The nose wheel of our flying test vehicle hangs in a welded fork, and its landing load has to reach a cross beam high above. Please design the member that takes it there, one each side.

Datum: the nose axle's centre. The fork plate's outer face is 45 mm from the centreline. The member starts against that face, 50 mm behind and 14 mm above the axle. It ends under the beam, whose flat underside is 30 mm wide, centred 513 mm behind and 1,006 mm above the axle.

At a 2 g landing the wheel carries 1,000 N upward; let the pair take all of it. Both neighbours are weldable aluminium. The place is dry. We need two, for one vehicle.

Over 463 mm back and 992 mm up, the line is 1,095 mm long and stands at 65°. Each stay carries 500 / sin 65° = 550 N in compression, so buckling decides the section.

I take 20 × 20 × 1 mm square tube in 6061-T6, which welds to both neighbours. Its second moment is 4,585 mm⁴, and with pinned ends it buckles at π² × 69,000 × 4,585 / 1,095² = 2.6 kN, over four times the load. A flat side also lies well against the fork plate.

The ends are sawn level, 25° off square. The upper one then sits flat under the beam, 22 mm long on a 30 mm face, which leaves 4 mm each side for the bead. The lower cut is parallel, so one saw setting does both. That end stays open, so welding traps no gas and the tube needs no vent.

The part in FreeCAD (millimetres):

```python
"""Nose stay, drawn along x about its own middle, with its foot at -x.

The places in the tables are the vehicle's: y to the rear, z up, with the nose axle's centre at y = -1820, z = 221.
"""

import math
import FreeCAD as App
import Part
from FreeCAD import Vector

ROTOR_Y = 1040
RING_Z0 = 1290
HOOP_R = 745
MOUNT_TURN, MOUNT_SPREAD = 79, 32  # three mounts a ring, from the driver's arm
LIGHT_TUBE = (20, 20, 1)
SLEEVE_FLANGE_T = 3
BEAM_H = 60
BEAM_Z = RING_Z0 - SLEEVE_FLANGE_T - BEAM_H
END_Y = ROTOR_Y - HOOP_R * math.sin(math.radians(90 + MOUNT_TURN + MOUNT_SPREAD))
STAY_FOOT = (-1770, 235)  # (y, z): two stays lead the nose wheel's load up to the front beam

# Section, half length and mitre of a frame tube, which lies along x.
width, height, thick = LIGHT_TUBE
start, end = STAY_FOOT, (-END_Y, BEAM_Z)
half = math.dist(start, end) / 2
slope = math.degrees(math.atan2(end[1] - start[1], end[0] - start[0]))
mitre = slope - 90
lead = width / 2 * math.tan(math.radians(mitre))

profile = Part.makePolygon([
    Vector(-half - lead, -width / 2, -height / 2),
    Vector(half - lead, -width / 2, -height / 2),
    Vector(half + lead, width / 2, -height / 2),
    Vector(-half + lead, width / 2, -height / 2),
    Vector(-half - lead, -width / 2, -height / 2),
])
tube = Part.Face(profile).extrude(Vector(0, 0, height))
bore = Part.makeBox(
    2 * (half + width), width - 2 * thick, height - 2 * thick,
    Vector(-half - width, -width / 2 + thick, -height / 2 + thick),
)

result = tube.cut(bore)
Part.show(result)
```
